The long stage of our rotary vane vacuum pump needs an outer end plate that also holds the drive shaft's bearing. Datum: bore axis at the plate's inner face; y outward, z up; mm.

- Body: bore 280; recess 354 in diameter, 61 deep; eight M10 threads on radius 165, first at 22.5°; 8 mm dowels at 45° and 225°.
- Shaft: 50 in diameter, axis at z 25. Seal 50×68×8 from y 2, bearing 40×80×30.2 from y 16.
- Rotor: its end runs 0.06 from the plate. At a trial assembly the plate is shifted until the rotor clears the bore by 0.09.
- Seal cap: 130 in diameter, 12 thick with its gasket, flush with the body's end; four M6 screws on radius 55.
- Oil ducts in the body at x 161, z 25 and x 137, z 89 fill and vent the room between seal and bearing.
- Loads: 1 bar from outside, about 5 kN radially on the bearing.

We cast iron ourselves; 400 a year.

The bearing sits 25 mm off the bore's axis, and the rotor runs 0.06 mm from the plate. The plate is sand cast in iron and turned. Bearing and seal seats are bored in one set-up, so they share an axis.

Under 1 bar a plain 22 mm disc, held at its edge, would bend about 0.065 x 0.1 x 140⁴/1.05e8 = 0.024 mm. Six 10 mm ribs and a 130 mm hub stiffen it.

At 352 mm in diameter, with 11 mm screw holes, the plate can be shifted in its recess to set the rotor's gap. The dowels then fix it, and two M10 threads push it off them for service.

The oil ducts run 13 mm behind the inner face. They narrow from 7 to 3.8 mm, because only 5 mm lies between the seats of seal and bearing. The second duct rises at 25°, so air leaves as oil comes in. O-rings seal the joint and both duct mouths.

The model, in build123d:

```python
"""Front plate."""

from math import cos, radians, sin, tan
from build123d import *

ECCENTRIC = 25  # the shaft lies this far above the axis of the bore
POCKET_DRAFT = 2
CAST_R = 3
BREAK = 0.5
LEAD_L = 1  # seats and journals begin with a lead-in of 30 degrees
LEAD = LEAD_L * tan(radians(30))
WALL = 10
REAR_PLATE_T = 30
FRONT_PLATE_D, FRONT_PLATE_T, HUB_D, HUB_L, HUB_SCREW_R, HUB_TAP = 352, 25, 130, 49, 55, 13
FRONT_WEB, FRONT_LAND_R, FRONT_RIBS, FRONT_RIB_R, FRONT_RIB_SLOPE = 22, 154, 6, 118, 13  # cast face within the turned land of the screws
PLATE_SCREW_R = 165
PLATE_SCREW_COUNT = 8
PLATE_RING = (295, 5)
DOWEL_D = 8
DUCT_X = 161
DUCT_DEPTH = 13
DUCT_PLUG_X = 173
DUCT_RING = (8, 2)
DUCT_PLUG, DUCT_PLUG_PITCH, DUCT_PLUG_L = 8, 1, 8  # a taper plug DIN 906 M8 x 1 shuts each at the rim
DUCT_TAP_X = DUCT_PLUG_X - DUCT_PLUG_L - 2 * DUCT_PLUG_PITCH
OUTER_DUCT_D, INNER_DUCT_D, DUCT_STEP_X, DUCT_MOUTH = DUCT_PLUG - DUCT_PLUG_PITCH, 3.8, 80, 6
FRONT_DUCT_END = 35
VENT_SLOPE, VENT_SHIFT = 25, 10  # a second duct rises from the seal chamber, so that its air leaves as the oil comes in
PIN_FIT = 0.02
DRIVE_HOLE = 52
MAIN_BEARING = (40, 52, 80, 30.2)
MAIN_SHOULDER = 72
INNER_SEAL = (50, 68, 8)
FRONT_BEARING_AT = 16
INNER_SEAL_AT = 2
SEAL_CHAMBER_AT = INNER_SEAL_AT + INNER_SEAL[2] + LEAD_L
PITCH = {4: 0.7, 5: 0.8, 6: 1, 8: 1.25, 10: 1.5, 12: 1.75, 16: 2}
CLEAR = {4: 4.5, 5: 5.5, 6: 6.6, 8: 9, 10: 11, 12: 13.5, 16: 17.5}
FRONT = (0, 1, 0)
REAR = (0, -1, 0)
RIGHT = (1, 0, 0)
CUT = Mode.SUBTRACT
STANDING = (Align.CENTER, Align.CENTER, Align.MIN)


def polar(r, angle, centre=(0, 0)):
    return centre[0] + r * cos(radians(angle)), centre[1] + r * sin(radians(angle))


def circle_of(r, count, start=45, centre=(0, 0)):
    return [polar(r, start + k * 360 / count, centre) for k in range(count)]


def facing(point, way):
    """A place whose z points that way."""
    return Plane(point, x_dir=(0, way[0], 0) if way[0] else RIGHT, z_dir=way).location


def on_end(points, y, way):
    return [facing((x, y, z), way) for x, z in points]


def on_face(place, points, z=0):
    return [place * Pos(x, y, z) for x, y in points]


def duct_mouths(ducts, y, way):
    return [duct * facing((DUCT_X, y, ECCENTRIC), way) for duct in ducts]


def duct_entries(ducts, x, way):
    """Places on the axes of a plate's ducts, looking out through its rim."""
    return [duct * facing((x, -way[1] * DUCT_DEPTH, ECCENTRIC), RIGHT) for duct in ducts]


HERE = Location()
VENT = Pos(0, 0, ECCENTRIC) * Rot(Y=-VENT_SLOPE) * Pos(-VENT_SHIFT, 0, -ECCENTRIC)
FRONT_DUCTS = (HERE, VENT)
FRONT_BORES = [[(OUTER_DUCT_D, DUCT_STEP_X), (INNER_DUCT_D, FRONT_DUCT_END)]] * 2  # each duct's diameters, and the x at which they end
PLATE_SCREWS, PLATE_DOWELS = circle_of(PLATE_SCREW_R, PLATE_SCREW_COUNT, 180 / PLATE_SCREW_COUNT), circle_of(PLATE_SCREW_R, 2)
JACKING_HOLES = circle_of(PLATE_SCREW_R, 2, 135)  # two of its own screws push the plate off its dowels
HUB_SCREWS = circle_of(HUB_SCREW_R, 4)
SEAL_CAP_FACE = facing((0, HUB_L, ECCENTRIC), FRONT)


def outline(points, plane=Plane.XY, radius=0):
    """A closed outline on a plane. A third number on a point rounds that corner, and radius rounds them all."""
    with BuildSketch(plane) as sketch:
        with BuildLine():
            Polyline(*(point[:2] for point in points), close=True)
        make_face()
        if radius:
            fillet(sketch.vertices(), radius)
        for x, y, r in (point for point in points if len(point) == 3):
            fillet(sketch.vertices().sort_by_distance((x, y, 0))[0], r)
    return sketch.sketch


def turned(section, axis=Axis.Z, mode=Mode.ADD):
    """Revolves a half section, given as radius and length, that is filled in to the axis."""
    closed = [(0, section[0][1]), *section, (0, section[-1][1])]
    revolve(outline(closed, Plane.XZ if axis == Axis.Z else Plane.XY), axis, mode=mode)


def inside_corners(part, core=False):
    """The edges at which a casting has a sharp hollow corner, or at which its core would leave one."""
    normals = {}
    for face in part.faces():
        for edge in face.edges():
            normals.setdefault(edge, []).append(face.normal_at(edge @ 0.5))
    return [edge for edge, pair in normals.items() if pair[0].cross(pair[-1]).dot(edge % 0.5) * (1 if core else -1) > 0.2]


def sink(places, profile):
    """Cuts a round hole of that half section at each place."""
    with BuildPart() as tool:
        revolve(outline([(0, profile[0][1]), *profile], Plane.XZ), Axis.Z)
    with Locations(*places):
        add(tool.part, mode=CUT)


def drill(places, d, depth, flat=False):
    sink(places, [(d / 2, 0), (d / 2, -depth), (0, -depth - (0 if flat else 0.3 * d))])


def seat(place, d, depth):
    """A bored seat with a lead-in and a flat shoulder."""
    sink([place], [(d / 2 + LEAD, 0), (d / 2, -LEAD_L), (d / 2, -depth), (0, -depth)])


def tap(places, d, depth, pitch=None):
    """A blind thread, drilled three pitches deeper."""
    pitch = pitch or PITCH[d]
    core, floor = (d - pitch) / 2, -depth - 3 * pitch
    sink(places, [(d / 2, 0), (d / 2, -depth), (core, -depth), (core, floor), (0, floor - 0.6 * core)])


def groove_depth(ring):
    """An O-ring is squeezed by about 22%."""
    return round(0.78 * ring[1], 1)


def groove_radii(ring):
    return ring[0] / 2, ring[0] / 2 + 1.3 * ring[1]


def ring_groove(place, ring):
    with BuildSketch(Plane(place)) as sketch:
        Circle(groove_radii(ring)[1])
        Circle(groove_radii(ring)[0], mode=CUT)
    extrude(sketch.sketch, -groove_depth(ring), mode=CUT)


def plate_joint(way, rim, ducts, bores):
    """Cuts the ring groove, dowel holes and duct mouths in the face that looks that way, and the oil ducts from the rim."""
    ring_groove(facing((0, 0, 0), way), PLATE_RING)
    drill(on_end(PLATE_DOWELS, 0, way), DOWEL_D - PIN_FIT, REAR_PLATE_T, flat=True)
    mouths, entries = duct_mouths(ducts, 0, way), duct_entries(ducts, rim / 2, way)
    drill(mouths, DUCT_RING[0] + 2 * DUCT_RING[1], groove_depth(DUCT_RING), flat=True)
    drill(mouths, DUCT_MOUTH, DUCT_DEPTH)
    for entry, steps in zip(entries, bores):
        for d, end in steps:
            drill([entry], d, rim / 2 - end)
    drill(entries, DUCT_PLUG, rim / 2 - DUCT_TAP_X, flat=True)


def front_plate_form():
    """Web, hub and ribs as they are cast."""
    web, height = facing((0, FRONT_WEB, ECCENTRIC), FRONT), HUB_L - FRONT_WEB
    with BuildPart() as rib:
        with BuildSketch():
            SlotCenterPoint((FRONT_RIB_R / 2, 0), (FRONT_RIB_R, 0), WALL)
        extrude(amount=height, taper=POCKET_DRAFT)
        split(bisect_by=Plane((FRONT_RIB_R, 0, 2 * CAST_R)).rotated((0, FRONT_RIB_SLOPE, 0)), keep=Keep.BOTTOM)
    with BuildPart() as form:
        turned([(FRONT_PLATE_D / 2, 0), (FRONT_PLATE_D / 2, FRONT_PLATE_T), (FRONT_LAND_R, FRONT_PLATE_T),
                (FRONT_LAND_R + FRONT_WEB - FRONT_PLATE_T, FRONT_WEB, CAST_R)], Axis.Y)
        with Locations(web):
            Cone(HUB_D / 2 + height * tan(radians(POCKET_DRAFT)), HUB_D / 2, height, rotation=(0, 0, 180 / FRONT_RIBS), align=STANDING)
            with PolarLocations(0, FRONT_RIBS):
                add(rib.part)
        fillet(inside_corners(form.part), CAST_R)
    return form.part


r = FRONT_PLATE_D / 2
with BuildPart() as plate:
    add(front_plate_form())
    chamfer(plate.edges().filter_by(GeomType.CIRCLE).filter_by(lambda edge: abs(edge.radius - r) < 0.01), BREAK)
    drill([SEAL_CAP_FACE], DRIVE_HOLE, HUB_L)
    drill([SEAL_CAP_FACE], MAIN_SHOULDER, HUB_L - SEAL_CHAMBER_AT, flat=True)
    seat(facing((0, SEAL_CHAMBER_AT, ECCENTRIC), FRONT), INNER_SEAL[1], SEAL_CHAMBER_AT - INNER_SEAL_AT)
    seat(SEAL_CAP_FACE, MAIN_BEARING[2], HUB_L - FRONT_BEARING_AT)
    drill(on_end(PLATE_SCREWS, FRONT_PLATE_T, FRONT), CLEAR[10], FRONT_PLATE_T)
    drill(on_end(JACKING_HOLES, FRONT_PLATE_T, FRONT), 10, FRONT_PLATE_T)
    tap(on_face(SEAL_CAP_FACE, HUB_SCREWS), 6, HUB_TAP)
    plate_joint(REAR, FRONT_PLATE_D, FRONT_DUCTS, FRONT_BORES)

result = plate.part
```
